This gear turns a valve stem through 90° at 32:1, anticlockwise to open, and also works its switches, stops and position flag. The datum is the stem axis at the gearbox underside. A single-start right-hand worm, module 2, 25° pressure angle, 24 mm pitch diameter, lies 44 mm behind the axis, 27 mm up. The stem ends in a 14 mm square from 11 to 32 mm, 18 mm round below. Bearings of 28 mm bore run up to a thrust face at 11.5 mm and from 40.5 to 53 mm, each with an O-ring. Stop screws end 8 mm left of the axis, 21 mm in front and behind, 15.5 mm up. Two switch rollers in front, 23 to 33 mm up, rest at 19.6 mm radius and must be held at 22 mm when open. The flag sits on top and must fit one way only. Torque is 55 N·m, 153 N·m at a stop. Yearly need: 3,000, greased.

One ductile iron casting does all four jobs, so nothing can slip out of step. It is turned, broached, hobbed and phosphated.

The pitch radius is 32 mm. Teeth cover only the working quarter and one and a half pitches beyond each end, which frees the front for the switches. The 14 mm face is throated to wrap round the worm. At a stop one tooth could take 4.8 kN: 4,780 / (14 × 2 × 0.455) = 375 MPa, so the iron must be the pearlitic grade with 420 MPa yield.

A cam crest of 22 mm radius stands at tooth height. Below it, a lug has two flanks 8 mm off centre that meet the stop screws.

The 14 mm square is blind, so no rain runs down the stem. A 20 mm undercut above it lets the broach's chips break off. On top, a square with one corner cut off keys the flag.

CAD program (FreeCAD, mm):

```python
"""Sector gear."""

import math
import FreeCAD as App
import Part
from FreeCAD import Vector

DRAFT = 1.5  # default of slope(), not used here: the cast walls lean 1 to 2 degrees
PLAY = 0.05  # running fits, taken off the shaft
POINT = 140  # drill point; holes are lists of (diameter, depth) steps
SQUARE_R = 1.5
GEAR_SQUARE = 14
GROOVE_W, GROOVE_DEPTH = 2.65, 1.6  # for 2 mm O-rings
HOUSING_H = 39.7
GASKET_GAP = 0.8
COVER_H = 10.5
COVER_Z = HOUSING_H + GASKET_GAP
LIP_H = 2
THRUST_Z = 11.5
STOP_X = 8
M4_HOLE = [(4, 9), (3.3, 12)]
MODULE, TEETH, PRESSURE, BACKLASH, WORM_PITCH_D = 2, 32, 25, 0.3, 24  # 25 degrees for broad roots; the backlash allows for the gear's end float
LEAD = math.pi * MODULE
PITCH_R, TRAVEL = MODULE * TEETH / 2, 90
WORM_Y, WORM_Z, GEAR_W, TIP_R = PITCH_R + WORM_PITCH_D / 2, 27, 14, PITCH_R + 1.5 * MODULE
THROAT_R, HOB_R = WORM_PITCH_D / 2 - MODULE, WORM_PITCH_D / 2 + 1.25 * MODULE  # the rim and the roots of the teeth wrap round the worm
JOURNAL_D, GEAR_HUB_R, LUG_R, CAM_R, CAM_ANGLES = 28, 17, 27, 22, (168, 184)
GEAR_FOOT, GEAR_SHOULDER, GEAR_TOP = 0.5, COVER_Z - 0.3, COVER_Z + COVER_H + LIP_H
GEAR_RINGS = THRUST_Z / 2, GEAR_TOP - 3
GEAR_SOCKET = 33.5
GEAR_HOLE = [(20, 12.5), (GEAR_SQUARE + 0.5, GEAR_SOCKET), (20, GEAR_SOCKET + 4), (GEAR_SQUARE + 0.5, GEAR_SOCKET + 5)]
FLAG_Z, FLAG_STUB_D, FLAG_KEY = GEAR_TOP + 2.5, 18, 4  # a square with one corner cut off carries the flag one way only

ORIGIN, X_AXIS, Z_AXIS = Vector(0, 0, 0), Vector(1, 0, 0), Vector(0, 0, 1)


def polar(r, angle):
    return r * math.cos(math.radians(angle)), r * math.sin(math.radians(angle))


def slope(height, angle=DRAFT):
    return height * math.tan(math.radians(angle))


def polygon(points):
    """A flat face inside the points."""
    return Part.Face(Part.makePolygon(points + points[:1]))


def turned(*corners):
    """A solid about z, from (r, z)."""
    return polygon([Vector(r, 0, z) for r, z in corners]).revolve(ORIGIN, Z_AXIS, 360)


def prism(corners, z, height):
    return polygon([Vector(x, y, z) for x, y in corners]).extrude(Vector(0, 0, height))


def drafted(corners, z, height, angle=1):
    """A prism from z, up or down, that narrows on the way; the corners run counterclockwise."""
    inset = slope(abs(height), angle)
    base = [Vector(x, y, z) for x, y in corners]
    end = []
    for before, corner, after in zip(base[-1:] + base[:-1], base, base[1:] + base[:1]):
        u, v = (corner - before).normalize(), (after - corner).normalize()
        end.append(corner + (v - u) * (inset / u.cross(v).z) + Vector(0, 0, height))
    walls = [[base[i - 1], base[i], end[i], end[i - 1]] for i in range(len(base))]
    return Part.makeSolid(Part.Shell([polygon(points) for points in [base, end] + walls]))


def hole(steps, point=POINT):
    """A stepped hole down from z = 0 that ends in the drill's point."""
    tops, (d, end) = [0] + [depth for _, depth in steps], steps[-1]
    wall = [p for (size, depth), top in zip(steps, tops) for p in ((size / 2, -top), (size / 2, -depth))]
    return turned((0, 0), *wall, (0, -end - slope(d / 2, 90 - point / 2)))


def keyed_square(size):
    a = size / 2
    return [(-a, a), (a - FLAG_KEY, a), (a, a - FLAG_KEY), (a, -a), (-a, -a)]


def ring_groove(d, z, play=PLAY):
    """The walls of an O-ring groove in a shaft, going up."""
    low, high = z - GROOVE_W / 2, z + GROOVE_W / 2
    return [((d - play) / 2, low), (d / 2 - GROOVE_DEPTH, low), (d / 2 - GROOVE_DEPTH, high), ((d - play) / 2, high)]


def gear_casting(stock=0):
    """Parted under the teeth: sector and cam above, stop lug below."""
    parting, overrun = WORM_Z - GEAR_W / 2, 1.5 * 360 / TEETH
    low, high, r = THRUST_Z - stock, GEAR_SHOULDER + stock, JOURNAL_D / 2 + 1.5
    # the sector runs well past the tips, which are turned later
    sector = drafted([(0, 0), polar(3 * TIP_R, -overrun), polar(3 * TIP_R, TRAVEL + overrun)], parting, GEAR_W)
    cam = drafted([
        polar(GEAR_HUB_R - 2, CAM_ANGLES[0] - 32),
        polar(CAM_R + 1.5, CAM_ANGLES[0] + 2),
        polar(CAM_R + 1.5, CAM_ANGLES[1] - 2),
        polar(GEAR_HUB_R - 2, CAM_ANGLES[1] + 32),
    ], parting, GEAR_W)
    reach = 2 * LUG_R
    lug = drafted([(-STOP_X, STOP_X), (-STOP_X, -reach), (reach, -reach), (reach, STOP_X)], parting, low - parting)
    lug_rim = Part.makeCone(LUG_R - slope(parting - low, 1), LUG_R, parting - low, Vector(0, 0, low))
    lug = lug.common(lug_rim.rotated(ORIGIN, Z_AXIS, 180))  # keeps the cone's seam off the lug
    hub = turned((0, GEAR_FOOT - stock), (r, GEAR_FOOT - stock), (r + 0.3, low), (GEAR_HUB_R - 0.3, low), (GEAR_HUB_R, parting),
                 (GEAR_HUB_R - 0.6, high), (r + 0.3, high), (r, FLAG_Z + stock), (0, FLAG_Z + stock))
    return hub.multiFuse([sector, cam, lug]).removeSplitter()


def gap_section(z):
    """A tooth gap on the x axis, at z above the worm's axis: what the worm's thread rolls out of the wheel in that plane."""
    lean, rise, tip = slope(1, PRESSURE), MODULE / 2, math.sqrt(HOB_R ** 2 - z ** 2)

    def flank(side, y):
        r, depth = math.hypot(y, z), y - WORM_PITCH_D / 2
        thread = side * (LEAD / 4 + BACKLASH / 2 - (r - WORM_PITCH_D / 2) * lean) + rise * math.atan2(z, y)
        contact = depth / (side * lean * y / r + rise * z / r ** 2)  # where the flank's normal meets the pitch point
        x, turn = PITCH_R - depth, (thread - contact) / PITCH_R
        return Vector(x * math.cos(turn) - contact * math.sin(turn), x * math.sin(turn) + contact * math.cos(turn), z)

    one, other = ([flank(side, tip + (THROAT_R - 1.5 - tip) * k / 5) for k in range(6)] for side in (1, -1))
    root = Vector(*polar(WORM_Y - tip, math.degrees(rise * math.atan2(z, tip) / PITCH_R)), z)
    one_flank, other_flank = Part.BSplineCurve(), Part.BSplineCurve()
    one_flank.interpolate(one)
    other_flank.interpolate(other[::-1])
    return Part.Wire([
        one_flank.toShape(),
        Part.LineSegment(one[-1], other[-1]).toShape(),
        other_flank.toShape(),
        Part.Arc(other[0], root, one[0]).toShape(),
    ])


r = (JOURNAL_D - PLAY) / 2
gear = gear_casting().common(
    turned((0, GEAR_FOOT), (r - 0.5, GEAR_FOOT), (r, GEAR_FOOT + 0.5), *ring_groove(JOURNAL_D, GEAR_RINGS[0]), (r, THRUST_Z), (TIP_R, THRUST_Z),
           (TIP_R, GEAR_SHOULDER), (r, GEAR_SHOULDER), *ring_groove(JOURNAL_D, GEAR_RINGS[1]), (r, GEAR_TOP - 0.5), (r - 0.5, GEAR_TOP),
           (FLAG_STUB_D / 2, GEAR_TOP), (FLAG_STUB_D / 2, FLAG_Z), (0, FLAG_Z))
)
gear = gear.cut(
    Part.makeCylinder(FLAG_STUB_D, FLAG_Z - GEAR_TOP, Vector(0, 0, GEAR_TOP))
    .cut(prism(keyed_square(GEAR_SQUARE - PLAY), GEAR_TOP, FLAG_Z - GEAR_TOP))
)

# crest of the switch cam
cam_z = WORM_Z - GEAR_W / 2
gear = gear.cut(
    prism([(0, 0), polar(TIP_R, CAM_ANGLES[0] - 15), polar(TIP_R, CAM_ANGLES[1] + 15)], cam_z, GEAR_W)
    .cut(Part.makeCylinder(CAM_R, GEAR_W, Vector(0, 0, cam_z)))
)

gear = gear.cut(Part.makeTorus(WORM_Y, THROAT_R, Vector(0, 0, WORM_Z)))
gap = Part.makeLoft([gap_section((GEAR_W + 1) * k / 6) for k in range(-3, 4)], True, False, False, 8)
gap = gap.translated(Vector(0, 0, WORM_Z))
gear = gear.cut([gap.rotated(ORIGIN, Z_AXIS, (k - 1.5) * 360 / TEETH) for k in range(12)])

gear = gear.cut(hole(GEAR_HOLE).rotated(ORIGIN, X_AXIS, 180))
socket = Part.makeBox(GEAR_SQUARE, GEAR_SQUARE, GEAR_SOCKET, Vector(-GEAR_SQUARE / 2, -GEAR_SQUARE / 2, 0))
gear = gear.cut(socket.makeFillet(SQUARE_R, [e for e in socket.Edges if e.BoundBox.ZLength > GEAR_SOCKET / 2]))
gear = gear.cut(hole(M4_HOLE).translated(Vector(0, 0, FLAG_Z)))

result = gear.removeSplitter()
Part.show(result)
```
